A plastic cover closes the back of each cast motor housing on a picking robot, and this seal keeps wipe-down water out of the joint. Measured from the motor's axis, the housing's flat mouth reaches 88 mm up, 97 mm down and 65 mm to each side; before rounding, its top and bottom flats are 40 mm wide between 45° shoulders, and all corners are then rounded to a 44 mm radius. A spigot stands out of the mouth 4.5 mm inside that outline. The cover's rim is 3.3 mm wide and stops 3.7 mm from the mouth, held only by four small screws in its flanks. Yearly need: 300.

Four screws in the flanks of a thin cover can't press hard, so the seal has to close under little force. That points to soft closed-cell foam rather than solid rubber, and closed cells don't soak up water.

The ring follows the mouth's outline outside and the spigot's inside, so it is 4.5 mm wide and the spigot centres it without glue. The cover's 3.3 mm rim lands fully on it.

I make it 5 mm thick for the 3.7 mm gap. The foam is squeezed by 1.3 mm, about a quarter, which also takes up unevenness in the rim. It is a flat shape of one thickness, cut straight from sheet.

The part in build123d (millimetres):

```python
"""Cover gasket."""

import math
from build123d import *

MOUTH_Z = -155
COVER_END_Z = -322
HOUSING, COVER_TIP = (65, 88, -97), (54, 77, -82)   # half width, top, bottom
CAPSULE_FLAT, CAPSULE_R = 20, 44
SPIGOT_INSET = 4.5
COVER_FOAM_T = 5


def level(z):
    return Plane.XY.offset(z)


def rounded_polygon(points):
    """A face through (x, y) or (x, y, corner radius) points."""
    with BuildSketch() as sketch:
        with BuildLine():
            Polyline(*[p[:2] for p in points], close=True)
        make_face()
        for p in points:
            if len(p) > 2:
                fillet(sketch.vertices().sort_by_distance((p[0], p[1], 0))[0], p[2])
    return sketch.sketch


UP = (0, 0, 1)


def capsule(z, inset=0.0):
    """Section of a drive housing and, tapering behind the mouth, of its cover."""
    share = max(0, (z - MOUTH_Z) / (COVER_END_Z - MOUTH_Z))
    half, top, bottom = (a + (b - a) * share for a, b in zip(HOUSING, COVER_TIP))
    half, top, bottom, radius = half - inset, top - inset, bottom + inset, CAPSULE_R - inset
    flat = CAPSULE_FLAT - inset * math.tan(math.pi / 8)
    side = [(flat, bottom), (half, bottom + half - flat), (half, top - half + flat), (flat, top)]
    return level(z) * rounded_polygon([(x, y, radius) for x, y in side] + [(-x, y, radius) for x, y in side[::-1]])


with BuildPart() as gasket:
    extrude(level(-MOUTH_Z) * capsule(MOUTH_Z), amount=COVER_FOAM_T, dir=UP)
    extrude(level(-MOUTH_Z) * capsule(MOUTH_Z, SPIGOT_INSET), amount=COVER_FOAM_T, dir=UP, mode=Mode.SUBTRACT)

result = gasket.part
```
